A warehouse robot needs a soft front edge that presses a ribbon switch when it touches something, then springs back. Measure from the floor and from the midpoint between the drive wheels. The base's rim, 25 to 52 mm high, has straight sides 313 mm off centre, corners of radius 90 and a bowed end of radius 520 that reaches 458 ahead. That is its outline at the foot; above, it leans in by 1.5 degrees. The wheel wells end it 112 ahead of the axle. The switch stands 4.4 proud of the rim, from 31 to 45 high. Cover walls 3.5 thick start at height 57 on the same outline; a fascia stands 1.5 proud of them. Wheel-arch bands come down to height 49 as far as 101 ahead of the axle, and the arch opening ends at 61. M4 screws with sleeves 6 across and 5 long, under flanges 11 across and 1 thick, enter the rim's top 435 ahead at 95 each side, 391 at 225, and 230 at 299. Reach at most 15 mm outside the rim's outline. 1,000 a year.

The bumper has to be stiff where it is held and free where it is hit. I press it from EPDM in a two-part mould, as one piece from arch to arch.

A 5 mm ledge lies on the rim under the covers. Its six ears, 26 across, are as thick as the sleeves are long, so the screws clamp metal and not rubber. From the ledge hangs a 6 mm apron, 12 mm outside the rim at its face. It clears the switch by 1.8 mm, so a light push closes the gap.

Above height 46 the outer face slopes back 3 mm. An obstacle therefore meets the free apron before the clamped ledge. Near the arches the top stops at 48.5, under the bands. Round the front, a 7 mm wide bead stands outside the cover's foot, 0.3 mm clear of the fascia.

The part in build123d (millimetres):

```python
"""Front bumper."""

from math import atan2, degrees, sqrt
from build123d import *

SIDES = (1, -1)
ON_FLOOR = (Align.CENTER, Align.CENTER, Align.MIN)
HANGING = (Align.CENTER, Align.CENTER, Align.MAX)
HALF_L, HALF_W, END_R, CORNER_R = 458, 313, 520, 90
COVER_Z = 57
TOP_Z = 214
DRAFT = 1
ARCH_R = 59
BAND_Y = 325
BAND_FOOT = 49
BAND_STEP = 101  # where the band's foot ends
FRAME_PROUD = 1.5
HATCH_Y = 226
CLEARANCE, RIM_Z = 25, 52
BUMPER_OUT, APRON, LEDGE_IN = 12, 6, 3.5
NOSE_Z, LEDGE_BACK = 46, 3  # above its nose the bumper slopes back, so that the free apron meets an obstacle first
BEAD_W, BEAD_H, BEAD_END = 7, 10, 298
NOTCH_X, NOTCH_W = (-184, -160), 7
BUMPER_SCREW_X = 230
BUMPER_SCREW_Y = (95, 225)
BOSS_IN = 14
EAR_HOLE = 6


def round_end(y, grow=0):
    """How far the rounded end of the body reaches at y."""
    return sqrt((END_R + grow) ** 2 - y * y) - END_R + HALF_L


def bumper_screws(way):
    ends = [(way * round_end(y, -BOSS_IN), side * y) for y in BUMPER_SCREW_Y for side in SIDES]
    return ends + [(way * BUMPER_SCREW_X, side * (HALF_W - BOSS_IN)) for side in SIDES]


def outline(half_l, half_w, end_r, corner_r):
    """Straight sides, bowed ends and round corners."""
    y = half_w - corner_r
    x = sqrt((end_r - corner_r) ** 2 - y * y)
    out = end_r / (end_r - corner_r)
    side, end = x + half_l - end_r, (x * out + half_l - end_r, y * out)
    with BuildSketch() as sketch:
        with BuildLine():
            for way in SIDES:
                Line((-way * side, -way * half_w), (way * side, -way * half_w))
                RadiusArc((way * side, -way * half_w), (way * end[0], -way * end[1]), -corner_r)
                RadiusArc((way * end[0], -way * end[1]), (way * end[0], way * end[1]), -end_r)
                RadiusArc((way * end[0], way * end[1]), (way * side, way * half_w), -corner_r)
        make_face()
    return sketch.sketch


def plan(grow):
    return outline(HALF_L + grow, HALF_W + grow, END_R + grow, CORNER_R + grow)


def drafted(sketch, plane, length, angle=DRAFT):
    """A sketch drawn out along its plane's normal, narrowing by the draft."""
    with BuildPart() as part:
        extrude(plane * sketch, length, dir=plane.z_dir, taper=angle)
    return part.part


def slab(grow, z0, z1, angle=DRAFT):
    """The body's plan, grown, between two heights."""
    return drafted(plan(grow), Plane.XY.offset(z0), z1 - z0, angle)


way = -1

with BuildPart() as bead:
    add(slab(FRAME_PROUD + 0.3 + BEAD_W, COVER_Z - 1, COVER_Z + BEAD_H, 0))
    fillet(bead.edges().group_by(Axis.Z)[-1], BEAD_W - 2)
    add(slab(FRAME_PROUD + 0.3, 0, TOP_Z, 0), mode=Mode.SUBTRACT)
    split(bisect_by=Plane((way * BEAD_END, 0, COVER_Z), z_dir=(way, 0, -0.4)))
    if way > 0:
        # Only for a rear bumper (way = 1), whose bead stops each side of a panel; the front one is way = -1
        Box(3 * HALF_L, 2 * HATCH_Y + 4, 2 * TOP_Z, mode=Mode.SUBTRACT)
with BuildPart() as part:
    add(slab(BUMPER_OUT, CLEARANCE, NOSE_Z, 0))
    fillet(part.edges().group_by(Axis.Z)[0], 4)
    add(slab(BUMPER_OUT, NOSE_Z, COVER_Z, degrees(atan2(LEDGE_BACK, COVER_Z - NOSE_Z))))
    add(slab(BUMPER_OUT - APRON, 0, RIM_Z, 0), mode=Mode.SUBTRACT)
    add(slab(-LEDGE_IN, 0, TOP_Z, 0), mode=Mode.SUBTRACT)
    # Ears for its screws
    with Locations(*[(x, y, RIM_Z) for x, y in bumper_screws(way)]):
        Cylinder(BOSS_IN - 1, COVER_Z - RIM_Z, align=ON_FLOOR)
        Hole(EAR_HOLE / 2)
    end = ARCH_R + 2
    with Locations(*[(way * (end + APRON / 2), side * (BAND_Y - 8), CLEARANCE) for side in SIDES]):
        Box(APRON, 12, RIM_Z - CLEARANCE, align=ON_FLOOR)
    split(bisect_by=Plane((way * end, 0, 0), z_dir=(way, 0, 0)))
    # Step under the arch's band
    with Locations((0, 0, BAND_FOOT - 0.5)):
        Box(2 * BAND_STEP + 2, 2 * BAND_Y + 2, COVER_Z, align=ON_FLOOR, mode=Mode.SUBTRACT)
    add(bead.part)
    if way < 0:
        with Locations(*[(x, 0, RIM_Z - 1) for x in NOTCH_X]):
            Box(NOTCH_W, 2 * BAND_Y + 2, RIM_Z, align=HANGING, mode=Mode.SUBTRACT)

result = part.part
```
